Inside a 12 V motor, two live terminals must be held firmly in a steel end plate without touching it. Stations run forward from the can's rear rim.

- Terminals: brass 0.46 mm thick, at 14.3 mm radius, at 0° and 180°. Each is 3.1 mm wide from -1.8 to 2.6 mm and 8 mm wide beyond, with a 1.2 mm hole centred at 2.6 mm.
- Plate: outer face at 1.0 mm, inner face at 1.91 mm. It has a 3.2 x 6.8 mm opening round each terminal, and four 2.2 mm holes at 15.1 mm radius, 30° either side of the terminals.
- Keep clear of two dents in the plate at 90° and 270°. They are 3.2 mm wide, start at 14.4 mm radius and stand 0.5 mm inward.
- Leave open the plate's air slots, which reach 9.45 mm radius.
- Room: can bore 33.98 mm; brush arms start at 5.3 mm.
- Each brush pushes with 0.9 N, 14 mm from its terminal.
- Make 100,000 a year.

The part must insulate, stay stiff under the brush force and be fixed to a thin plate. PA6-GF30 does all three, because its pegs can be melted into heads. It is injection moulded round the terminals.

The body is a flat ring, 33.4 mm outside, 22.4 mm inside and 2 mm thick. It clears the can by 0.29 mm a side and the brush arms by 1.39 mm, and leaves the air slots open. Two recesses 6.5 mm wide clear the plate's dents.

A 3 x 6.6 mm collar round each terminal passes through the plate and ends 1.7 mm behind it. At the nearest point, behind the terminal's wide part, 2.6 - 1.91 = 0.69 mm of resin separates brass from steel. The collars taper by 2° for release from the mould.

Resin fills the terminal's 1.2 mm hole and lies behind its wide part, so a pull on the wire cannot draw it out.

Four 2 mm pegs go through the plate. Their heads, 3.1 mm across and 0.6 mm high, overlap the 2.2 mm holes by 0.45 mm all round.

CAD program (build123d, mm):

```python
"""Brush holder."""

import math
from build123d import *

SHEET = 0.91  # can and end plate
PLATE_Z = 1
PLATE_BACK_Z = PLATE_Z + SHEET
DENT_R = 14.4
RELIEF_W = 5.5
HOLDER_D, HOLDER_BORE, HOLDER_T = 33.4, 22.4, 2
PEG_R, PEG_ANGLE, PEG_HEAD_D, PEG_HEAD_H = 15.1, 30, 3.1, 0.6
PEG_D = 2
COLLAR_W, COLLAR_L, COLLAR_Z, DRAFT = 3, 6.6, -0.7, 2
TERMINAL_R, TERMINAL_T = 14.3, 0.46
BLADE_W, BLADE_TIP_Z, BLADE_ROOT_Z, BLADE_CORNER, NECK_W = 4, -8, -2, 1.1, 3.1  # 4 mm solder tab
BLADE_EYE_L, BLADE_EYE_W, BLADE_EYE_Z = 2.8, 2, -4.9
PAD_W, PAD_Z, ANCHOR_D = 8, 2.6, 1.2
ARM_W = 7
BRUSH_Z = 8.8
RIVET_D, RIVET_PITCH = 1.2, 3.6
ARM_X = TERMINAL_R - TERMINAL_T / 2  # the face on which the arm is riveted


def polar(r, degrees):
    return r * math.cos(math.radians(degrees)), r * math.sin(math.radians(degrees))


PEG_PLACES = [polar(PEG_R, half + side * PEG_ANGLE) for half in (0, 180) for side in (1, -1)]


def turned(points):
    """A solid of revolution about z from (radius, z) corners; a third number rounds the corner."""
    with BuildPart() as body:
        with BuildSketch(Plane.XZ) as section:
            Polygon(*[p[:2] for p in points], align=None)
            for r, z, radius in (p for p in points if len(p) == 3):
                fillet(section.vertices().sort_by_distance((r, z, 0))[0], radius)
        revolve(axis=Axis.Z)
    return body.part


def terminal_outline():
    """Across the terminal, and along the motor's axis."""
    blade, neck, pad, end = BLADE_W / 2, NECK_W / 2, PAD_W / 2, BRUSH_Z + ARM_W / 2
    half = [(blade - BLADE_CORNER, BLADE_TIP_Z), (blade, BLADE_TIP_Z + BLADE_CORNER), (blade, BLADE_ROOT_Z), (neck, BLADE_ROOT_Z + 0.2), (neck, PAD_Z), (pad, PAD_Z), (pad, end)]
    return half + [(-x, z) for x, z in reversed(half)]


def make_terminal():
    with BuildPart() as terminal:
        with BuildSketch(Plane.YZ.offset(ARM_X)) as flat:
            Polygon(*terminal_outline(), align=None)
            fillet(flat.vertices(), 0.2)
            with Locations((0, BLADE_EYE_Z)):
                SlotOverall(BLADE_EYE_L, BLADE_EYE_W, rotation=90, mode=Mode.SUBTRACT)
            with Locations((0, PAD_Z)):
                Circle(ANCHOR_D / 2, mode=Mode.SUBTRACT)
            with Locations((RIVET_PITCH / 2, BRUSH_Z), (-RIVET_PITCH / 2, BRUSH_Z)):
                Circle(RIVET_D / 2 + 0.05, mode=Mode.SUBTRACT)
        extrude(amount=TERMINAL_T)
    return terminal.part


staked = True
filled = False

with BuildPart() as holder:
    with BuildSketch(Plane.XY.offset(PLATE_BACK_Z)):
        Circle(HOLDER_D / 2)
        Circle(HOLDER_BORE / 2, mode=Mode.SUBTRACT)
        with PolarLocations(DENT_R + 1.8, 2, 90):  # clear of the plate's dents
            RectangleRounded(4, RELIEF_W + 1, 0.8, mode=Mode.SUBTRACT)
    extrude(amount=HOLDER_T)
    with BuildSketch(Plane.XY.offset(PLATE_BACK_Z)):
        with PolarLocations(TERMINAL_R, 2):
            RectangleRounded(COLLAR_W, COLLAR_L, 0.5)
    extrude(amount=COLLAR_Z - PLATE_BACK_Z, taper=DRAFT)
    fillet(holder.edges().group_by(Axis.Z)[0], 0.25)
    with BuildSketch(Plane.XY.offset(PLATE_BACK_Z)):
        with Locations(PEG_PLACES):
            Circle(PEG_D / 2)
    extrude(amount=-SHEET - (0 if staked else PEG_HEAD_H * (PEG_HEAD_D / PEG_D) ** 2))
    if staked:
        with Locations((0, 0, PLATE_Z - PEG_HEAD_H)):
            with Locations(PEG_PLACES):
                add(turned([(0, 0), (PEG_HEAD_D / 2, 0, 0.2), (PEG_HEAD_D / 2, PEG_HEAD_H), (0, PEG_HEAD_H)]))
    if not filled:
        with PolarLocations(0, 2):  # the terminals are moulded in
            add(make_terminal(), mode=Mode.SUBTRACT)

result = holder.part
```
